A magnet rotor needs a ring at each end from which metal can be drilled to balance it for 2,000 rpm. The ring goes over a 25.03 mm shaft seat and lies against the end of a sintered core 49.9 mm in diameter. Magnets of alternating polarity surround the core out to 56 mm and end flush with it. A glass band is then wound tightly over magnets and rings together, so the ring must support it at the same 56 mm. The seat leaves 2 mm of length for each ring, and the rotor weighs about 1.8 kg. Two go into each motor, 10,000 a year.

Steel would be cheaper, but lying flat against magnets of opposite polarity it would lead their flux from one to the next instead of across the air gap. Brass is non-magnetic, and dense enough to make a drilled hole count: 6 mm through a 2 mm plate takes away about 0.5 g of brass, which at 21 mm radius corrects 10 g·mm. The hole then reaches out to 24 mm, so the drill's point runs on into the core and not into the brittle magnets, which begin at 25 mm.

The shape is a plain flat ring, so one stroke of a compound die pierces and blanks it with the bore true to the rim. The outside is 56 mm, level with the magnets, and the band lies on it without a step. The bore is 25.1 mm, which slides over the seat with 0.07 mm of play; the glue holds it, not a press fit.

The part in FreeCAD (millimetres):

```python
"""Balancing plate."""

import FreeCAD as App
import Part
from FreeCAD import Vector

CORE_D = 50
CORE_BORE = 25
GLUE_PLAY = 0.1
MAGNET_T = 3
BALANCE_T = 2

bore = CORE_BORE + GLUE_PLAY
outside = CORE_D + 2 * MAGNET_T
width = BALANCE_T

ring = Part.makeCylinder(outside / 2, width).cut(Part.makeCylinder(bore / 2, width))

result = ring
Part.show(result)
```
